We need a small connector that joins a level cage strip to the end of an upright rib, 20 on each drone and 1,200 a year. The datum is the middle of the strip, with x pointing outward, in mm.

The strip is 9 wide and 2.5 thick and runs along y. It has two 2.7 holes, 10 apart, on its middle line. The rib stands upright in the x-z plane. It is 2.5 thick and 9 high, its end face is at x = 9.3, with its upper and lower corners rounded to a radius of 1, and it has a 2.9 hole at x = 14.5.

Half of the connectors form the feet on which the drone stands, so their outer face must be flat, with nothing proud of it. A wall bump pushes the rib inward with up to 160 N, and a landing adds 40 N vertically. The rib must be removable on its own, outward, with a screwdriver. No mould can be paid for.

Two slots at right angles do the job: a level one open inward for the strip, and an upright one open outward for the rib. Each is 2.8 wide, for 2.5 sheet plus printing play, with a flared mouth to guide the plate in. Without a mould, PA12 powder printing makes both slots and the nut seats in one piece.

The bump should not hang on the screw. The rib's end meets the slot's floor after 0.3 mm, and 160 N over about 7 x 2.5 mm is 9 MPa, which nylon bears. The wall between the two slots is 4.2 thick.

The body is 9 high, equal to the rib. Two countersunk M2.5 screws hold the strip and end flush, so the foot stays flat. Their nuts sit in shallow hexagonal pockets on the inner side. A round collar with a hexagonal seat on one fork cheek holds the cross nut, so a single screwdriver frees the rib.

The part in CadQuery (millimetres):

```python
"""Node bracket. A double clevis: the frame's strip lies in its level slot, a rib's end in its upright fork. x points outward."""

import math

import cadquery as cq

SIDES = (-1, 1)
THICK = 2.5
PRINT_PLAY = 0.3
LOOSE_25 = 2.9
LEAD_IN = 0.6  # at the mouth of both slots
FRAME_W = 9
NODE_H, NODE_L, NODE_BACK, NODE_PITCH = 9, 21, 8, 10
FORK_W, FORK_ROOT, FORK_PIN, FORK_BLEND = 6.4, 9, 14.5, 2.5
NUT_POCKET_AF, NUT_POCKET_DEPTH, NUT_TRAP_D, NUT_TRAP_H = 5.3, 0.7, 8, 1.5
NUT_POCKET_AC = NUT_POCKET_AF / math.cos(math.pi / 6)  # over the corners


def mouth_wedge(plane, at, width, reach, way=1):
    """The lead-in of a slot along x that opens at x = at, toward way; drawn on plane, reach to each side of it."""
    half = [(at - 2 * way * LEAD_IN, width / 2), (at + 2 * way * LEAD_IN, width / 2 + 2 * LEAD_IN)]
    points = half + [(x, -y) for x, y in reversed(half)]
    return cq.Workplane(plane).polyline(points).close().extrude(reach, both=True)


def nut_trap(x, z):
    """A collar on a fork's +y cheek that holds the cross nut against turning."""
    return (
        cq.Workplane("XZ", origin=(x, FORK_W / 2, z))
        .circle(NUT_TRAP_D / 2)
        .polygon(6, NUT_POCKET_AC)
        .extrude(-NUT_TRAP_H)
    )


fork = (
    cq.Workplane("XZ")
    .moveTo(0, -NODE_H / 2)
    .lineTo(FORK_PIN, -NODE_H / 2)
    .threePointArc((FORK_PIN + NODE_H / 2, 0), (FORK_PIN, NODE_H / 2))
    .lineTo(0, NODE_H / 2)
    .close()
    .extrude(FORK_W / 2, both=True)
)

node = (
    cq.Workplane("XY")
    .box(FRAME_W / 2 + NODE_BACK, NODE_L, NODE_H, centered=(False, True, True))
    .translate((-FRAME_W / 2, 0, 0))
    .edges("|Z")
    .fillet(3)
    .union(fork)
)
node = (
    node.edges("|Z")
    .edges(cq.selectors.BoxSelector((0, -FORK_W, -NODE_H), (FORK_ROOT, FORK_W, NODE_H)))
    .fillet(FORK_BLEND)
)
# the outline of the top, the bottom and the fork's round end
node = (
    node.edges(">Z or <Z or %CIRCLE")
    .filter(lambda e: abs(e.Center().x - FORK_PIN) > 0.1)
    .chamfer(0.4)
)

pin_hole = cq.Workplane("XZ").center(FORK_PIN, 0).circle(LOOSE_25 / 2).extrude(FORK_W / 2, both=True)
frame_slot = (
    cq.Workplane("XY")
    .box(NODE_L, 2 * NODE_L, THICK + PRINT_PLAY)
    .translate((FRAME_W / 2 + PRINT_PLAY - NODE_L / 2, 0, 0))
)
rib_slot = (
    cq.Workplane("XY")
    .box(NODE_L, THICK + PRINT_PLAY, 2 * NODE_H)
    .translate((FORK_ROOT + NODE_L / 2, 0, 0))
)
node = (
    node.cut(pin_hole)
    .cut(frame_slot)
    .cut(rib_slot)
    .cut(mouth_wedge("XZ", -FRAME_W / 2, THICK + PRINT_PLAY, NODE_L, -1))
    .cut(mouth_wedge("XY", FORK_PIN + NODE_H / 2, THICK + PRINT_PLAY, NODE_H))
    .union(nut_trap(FORK_PIN, 0))
)

screws = [(0, s * NODE_PITCH / 2) for s in SIDES]
node = (
    node.copyWorkplane(cq.Workplane("XY", origin=(0, 0, NODE_H / 2)))
    .pushPoints(screws)
    .cskHole(LOOSE_25, 2 * 2.8, 90)
)
nut_pockets = (
    cq.Workplane("XY", origin=(0, 0, -NODE_H / 2))
    .pushPoints(screws)
    .polygon(6, NUT_POCKET_AC)
    .extrude(NUT_POCKET_DEPTH)
)

result = node.cut(nut_pockets)
```
